Three swing bolts hold down the lid of a pressure tank. Each turns on a pin between two lugs and folds outward when the lid is opened. Design the pin.

Distances run along the pin from the outer face of the first lug:

- Lugs: 0 to 5 mm and 19 to 24 mm, with 8.3 mm holes.
- Bolt's eye: 9 mm wide, in the middle, with an 8 mm hole; it must swing freely.
- Pull of the bolt: 3.4 kN at relief pressure, 5.1 kN in the pressure test.
- The tank's wall is 15 mm from the pin's axis.
- The pin must not work its way out, yet must come out for changing a bolt.
- Workshop air, with splashes of glue and cleaner.
- 900 a year.

Bending decides the material. The lugs support the pin at their middles, 19 mm apart, and the eye loads its central 9 mm. In the pressure test that gives 5,100/2 × (9.5 − 2.25) = 18,500 N·mm. On a 7.9 mm pin the stress is about 380 MPa. Mild steel would stay bent, so the pin is turned from 42CrMo4 and zinc plated.

The diameter of 7.9 mm leaves 0.1 mm in the eye, so the bolt swings freely.

A head 13 mm across and 3 mm thick stops the pin at one lug and stays well clear of the tank's wall. At the other end a groove, 6 mm in diameter and 0.75 mm wide, takes a DIN 6799 clip. It starts at 24.6 mm, 0.6 mm beyond the second lug, so the clip carries no load from the bolt and can be pulled off by hand tool. The end is chamfered for threading through three holes.

The model, in CadQuery:

```python
"""Hinge pin."""

import cadquery as cq

LUG_T = 5
LUG_GAP = 14
HINGE_D = 8
HINGE_GROOVE = (6, 0.75)
HINGE_GRIP = LUG_GAP + 2 * LUG_T + 0.6
HINGE_PIN = [(6, -3), (6.5, -2.5), (6.5, 0), (HINGE_D / 2 - 0.05, 0), (HINGE_D / 2 - 0.05, HINGE_GRIP + 2.5), (HINGE_D / 2 - 0.55, HINGE_GRIP + 3)]


def turned(profile):
    """Revolves (radius, height) points about z, closed along the axis."""
    points = [(0, profile[0][1]), *profile, (0, profile[-1][1])]
    return cq.Workplane("XZ").polyline(points).close().revolve(360, (0, 0), (0, 1))


def groove(d, z0, z1, outside=40):
    """A turned groove down to diameter d."""
    return cq.Workplane("XY", origin=(0, 0, z0)).circle(outside / 2).circle(d / 2).extrude(z1 - z0)


result = turned(HINGE_PIN).cut(groove(HINGE_GROOVE[0], HINGE_GRIP, HINGE_GRIP + HINGE_GROOVE[1]))  # DIN 6799
```
